Melt water has to get from the floor of a freezing chamber to a bottle below it. Heights are from the chamber floor's upper face, downward.

- The floor is 1 mm 304 stainless sheet with a 12.15 mm hole. The joint must be watertight and leave no lip above the floor.
- Foam fills the space below, down to a steel deck at 53 mm with a 16 mm hole.
- A niche roof at 318 mm has another 16 mm hole in line.
- A push-fit tap for 12 mm pipe grips the lowest 12 mm. Its socket ends 348 mm below the floor.

The chamber runs at −35 °C, the room at about 20 °C. Heat leaking in along this path should stay below 2 W. Water and 70% ethanol pass through without pressure. We need 400 a year.

All the holes are in line, so this is a straight length of stock tube, sawn to 348 mm. The tap settles the outside at 12 mm, which passes the deck and the niche roof with 2 mm all round.

The heat limit settles the metal. A 1 mm wall has 34.6 mm² of section. Over the 53 mm of foam and 55 K, 304 stainless steel carries about 0.6 W. Copper of the same size would carry about 14 W.

Stainless also welds to the floor, and the 1 mm wall matches the floor's thickness, so both edges melt alike. The upper end is cut square and sits flush. The 10 mm bore is left plain, with no step to hold water.

A sharp sawn edge at the lower end can cut the tap's O-ring as the tap is pushed on. That edge therefore has a 0.5 mm chamfer outside, and the bore is deburred. The chamfer narrows the tip to 11 mm, so the ring is spread gradually, and leaves half of the wall square to stand on the socket's floor.

The model, in CadQuery:

```python
"""Drain tube. z runs upward from the ground under the machine; the chamber floor's upper face is at SUMP_Z."""

import cadquery as cq

SUMP_Z = 693
DRAIN_END = 345

result = (
    cq.Workplane("XY", origin=(0, 0, DRAIN_END))
    .circle(12 / 2)
    .circle(10 / 2)
    .extrude(SUMP_Z - DRAIN_END)
    .faces("<Z")
    .edges(cq.selectors.RadiusNthSelector(-1))  # the outer edge
    .chamfer(0.5)  # spares the tap's O-ring; deburr the bore too
)
```
